We need an insulating cover for each end of a motor's stator core, 6,000 a year. Datum: the core's end face and axis, with tooth 0 at 0°.

The core has twelve teeth, 18 wide, from radius 60.5 to a flat yoke at 82. Slot mouths are 4 wide, and a 2.7 mm winding needle must pass them. A film 0.25 thick lines each slot and stands 2.8 out of the core. Notches 6 wide and 4 deep in the 190 rim, at 90° and 270°, are free for location. Coils of 1.25 mm wire are pulled tight round each tooth, and their ends stand up to 11.5 above the core. A flat carrier rests at height 12, with pegs 4 wide and 2.5 long at radius 83, at 60°, 180° and 270°. A tube 5 across stands 2 out of the core at radius 90.8 on tooth 0.

Keep 3 mm of surface between wire and iron. Stay within radius 93.5. The winding runs hot and is varnished.

One ring covers all twelve teeth, so it goes on in one move. PPS with 40 % glass keeps its shape in the winding's heat, and the quantity pays for a mould. All faces draw from a parting at the core's face.

Each tooth gets a bridge 3 thick at its edges, crowned to 4 in the middle so the wire doesn't turn over a sharp corner. The bridge alone doesn't give the 3 mm of creepage, as the wire runs on down its sides into the slot. There the slot's film parts wire from iron, and the way over its edge is 2.8 + 0.25 = 3.05. Flanges 1.4 thick and 27 wide keep the coil off the bore. Neighbouring flanges stand at least 4.5 apart, more than the slot mouth, so they don't narrow the needle's way.

A wall 2 thick at its foot holds the coils from outside. It rises to 12, just over the coil ends, and carries the carrier; three gaps in it take the carrier's pegs. Two pegs, 5.8 wide and 2.5 deep, locate the ring in the core's notches, and a small cradle holds the tube.

The part in CadQuery (millimetres):

```python
"""End insulator. It covers one end of the core: a crowned bridge and a flange on each tooth, and a wall round the coils."""

import math

import cadquery as cq

STATOR_D = 190
TEETH = 12
TOOTH_W = 18
SHOE_R = 60.5
YOKE_R = 82
HALF_PITCH = 180 / TEETH
NOTCH_W = 6
NOTCH_DEPTH = 4
PEG_NOTCHES = (90, 270)
CONDUIT_R = 90.8
CONDUIT_D = 5
CONDUIT_OUT = 2
INSULATOR_BASE, INSULATOR_CAP, INSULATOR_H, INSULATOR_WALL, INSULATOR_FLANGE, INSULATOR_DRAFT = 3, 4, 12, 2, (1.4, 27), 0.6
PEG_W, PEG_L, PEG_PLAY, CARRIER_PEGS = 4, 2.5, 0.1, (60, 180, 270)
GLUE_PLAY = 0.1


def turned(body, angle):
    """The body, turned about the stator's axis."""
    return body.rotate((0, 0, 0), (0, 0, 1), angle)


def over_corners(flat_r):
    """The diameter over corners of the polygon with this radius to its flats."""
    return 2 * flat_r / math.cos(math.radians(HALF_PITCH))


def drafted(flat_r, top_flat_r):
    """A polygonal frustum from the base's top to the insulator's full height."""
    return (
        cq.Workplane("XY", origin=(0, 0, INSULATOR_BASE))
        .polygon(TEETH, over_corners(flat_r))
        .workplane(offset=rise)
        .polygon(TEETH, over_corners(top_flat_r))
        .loft()
    )


(flange_t, flange_w), crown = INSULATOR_FLANGE, INSULATOR_CAP - INSULATOR_BASE
peg_r, rise = STATOR_D / 2 - NOTCH_DEPTH + PEG_PLAY, INSULATOR_H - INSULATOR_BASE
draft = rise * math.tan(math.radians(INSULATOR_DRAFT))

wall = (
    cq.Workplane("XY")
    .polygon(TEETH, over_corners(YOKE_R + INSULATOR_WALL))
    .polygon(TEETH, over_corners(YOKE_R))
    .extrude(INSULATOR_BASE)
)
upper_wall = drafted(YOKE_R + INSULATOR_WALL, YOKE_R + INSULATOR_WALL - draft).cut(drafted(YOKE_R, YOKE_R + draft))

flanges = (
    cq.Workplane("XY")
    .polarArray(SHOE_R - flange_t / 2, 0, 360, TEETH)
    .rect(flange_t, flange_w)
    .extrude(INSULATOR_BASE)
)
upper_flanges = (
    cq.Workplane("XY", origin=(0, 0, INSULATOR_BASE))
    .polarArray(SHOE_R - flange_t / 2, 0, 360, TEETH)
    .rect(flange_t, flange_w)
    .extrude(rise, taper=INSULATOR_DRAFT)
)

crowned = [(TOOTH_W / 2, 0), (TOOTH_W / 2, INSULATOR_BASE), (TOOTH_W / 2 - crown, INSULATOR_CAP)]
bridge = (
    cq.Workplane("YZ", origin=(SHOE_R - 0.5, 0, 0))
    .polyline([*crowned, *[(-y, z) for y, z in reversed(crowned)]])
    .close()
    .extrude(YOKE_R - SHOE_R + 1)
    .edges("|X")
    .edges(">Z")
    .fillet(crown)
)

insulator = turned(wall.union(upper_wall), HALF_PITCH).union(flanges).union(upper_flanges)
for i in range(TEETH):
    insulator = insulator.union(turned(bridge, i * 360 / TEETH))

# pegs in the core's notches
peg_arm = peg_r + 1 - YOKE_R
peg = (
    cq.Workplane("XY")
    .box(peg_arm, NOTCH_W - 2 * PEG_PLAY, INSULATOR_WALL, centered=(False, True, False))
    .translate((peg_r + INSULATOR_WALL - peg_arm, 0, 0))
    .union(
        cq.Workplane("XY")
        .box(INSULATOR_WALL, NOTCH_W - 2 * PEG_PLAY, PEG_L, centered=(False, True, False))
        .translate((peg_r, 0, -PEG_L))
    )
)
for a in PEG_NOTCHES:
    insulator = insulator.union(turned(peg, a))

# cradle for the conduit's end
cradle = (
    cq.Workplane("XY")
    .box(CONDUIT_R + 1 - YOKE_R, CONDUIT_D + 2 * INSULATOR_WALL, CONDUIT_OUT, centered=(False, True, False))
    .translate((YOKE_R - 1, 0, 0))
    .cut(cq.Workplane("XY", origin=(CONDUIT_R, 0, -1)).circle((CONDUIT_D + GLUE_PLAY) / 2).extrude(CONDUIT_OUT + 2))
)
insulator = insulator.union(cradle)

carrier_notch = (
    cq.Workplane("XY")
    .box(3 * INSULATOR_WALL, PEG_W + 2 * PEG_PLAY, 2 * PEG_L, centered=(True, True, False))
    .translate((YOKE_R, 0, INSULATOR_H - PEG_L - PEG_PLAY))
)
for a in CARRIER_PEGS:
    insulator = insulator.cut(turned(carrier_notch, a))

result = insulator
```
